- The follower of two gripper jaws on a small robot arm; its partner is driven and turns it by gear teeth.
- Datum: this jaw's pivot, an M3 screw that runs in the claw's plate and must be held in the jaw. The partner's pivot is 16 mm away.
- Partner's teeth: stub involute, module 2, pitch radius 8 mm, 25° pressure angle. With the jaws' tips 2 mm apart, one of these teeth points straight at this jaw's pivot.
- Swing: from shut to 35° open.
- Takes round things of 20 to 30 mm and thin ones such as pencils, weighing up to 20 g. The tips are to stand 40 mm ahead of the pivot.
- The drive gives both jaws together 0.06 N m in use and 0.17 N m when stalled.
- Number needed: 2,000 a year.

Jaw and gear are one flat profile, so laser-cut 3 mm acrylic gives both at once, teeth included.

Equal and opposite swing needs a pitch radius of 8 mm here too. At 45° spacing three teeth cover the 35° swing, each thinned by 0.2 mm for the cut's scatter. If this jaw alone meets something, the whole stall torque puts 0.17 / 0.008 = 21 N on a tooth. At its 2.46 mm wide root, 4 mm from the tip, that is about 28 MPa. Acrylic breaks at about 70 MPa, which leaves a factor of 2.5 for the sharp corners at the root, so it bears a short stall.

The inner edge has a hollow that leaves about 16 mm between the shut jaws, so a round thing of 20 to 30 mm is caged behind the tips. The tips carry 0.8 mm serrations for thin things. In use each presses with 0.03 / 0.040 = 0.75 N, against a load of 0.2 N.

The pivot's hole is drilled and tapped M3. The swing would work a plain screw loose, so the screw has a nylon locking patch; liquid thread lock would craze the acrylic.

The part in CadQuery (millimetres):

```python
"""Left jaw."""

import math
import cadquery as cq

T = 3  # extruded acrylic sheet, within 0.15
M3 = 3
TAPPED = M3  # drilled and tapped, so that its screw leaves the acrylic without hoop stress
ROD_W = 8
JAW_L = 40
JAW_TIP = -7
HOLLOW = [(12, -1), (24, 0)]  # start and middle of the hollow, which shuts round things of 16 to 40 mm; the tips take thinner ones
MODULE, JAW_TEETH, PRESSURE, BACKLASH = 2, 8, 25, 0.2
JAW_Y = MODULE * JAW_TEETH / 2
JAW_ARM, JAW_ARM_ANGLE = 11, 107


def polar(radius, angle, centre=(0, 0)):
    return centre[0] + radius * math.cos(math.radians(angle)), centre[1] + radius * math.sin(math.radians(angle))


JAW_EYE = polar(JAW_ARM, 180 - JAW_ARM_ANGLE)  # centre of the rounded outer corner beside the pivot; the partner is driven by a pin there, this jaw has none


def jaw(teeth):
    """About its pivot, x toward the tip and y outward; stub involute teeth at the angles given."""
    base, tip, root = JAW_Y * math.cos(math.radians(PRESSURE)), JAW_Y + 0.9 * MODULE, JAW_Y - 1.1 * MODULE
    involute = lambda r: math.degrees(math.tan(math.acos(base / r)) - math.acos(base / r))
    half = lambda r: math.degrees((math.pi * MODULE / 2 - BACKLASH) / 2 / JAW_Y) + involute(JAW_Y) - involute(r)
    grip = [(JAW_L - 1.5 * k, JAW_TIP + 0.8 * (k % 2)) for k in range(5)]
    heel, shoulder = polar(ROD_W / 2, 150, JAW_EYE), polar(ROD_W / 2, 80, JAW_EYE)
    outline = cq.Workplane("XY").moveTo(*heel).lineTo(*polar(root, 145))
    for a in sorted(teeth):
        rise, fall = [[polar(r, a + side * half(max(r, base))) for r in (root, base, JAW_Y + 0.4, tip)] for side in (-1, 1)]
        outline = (
            outline.radiusArc(rise[0], -root)
            .lineTo(*rise[1])
            .threePointArc(rise[2], rise[3])
            .lineTo(*fall[3])
            .threePointArc(fall[2], fall[1])
            .lineTo(*fall[0])
        )
    outline = (
        outline.radiusArc(polar(root, -8), -root)
        .lineTo(*HOLLOW[0])
        .threePointArc(HOLLOW[1], grip[-1])
    )
    for point in [*grip[-2::-1], (JAW_L, JAW_TIP + 3.5)]:
        outline = outline.lineTo(*point)
    return (
        outline.threePointArc((23, 6.5), shoulder)
        .radiusArc(heel, -ROD_W / 2)
        .close()
    )


result = (
    jaw([-(k + 0.5) * 360 / JAW_TEETH for k in (1, 2, 3)])
    .moveTo(0, 0)
    .circle(TAPPED / 2)
    .extrude(T)
)
```
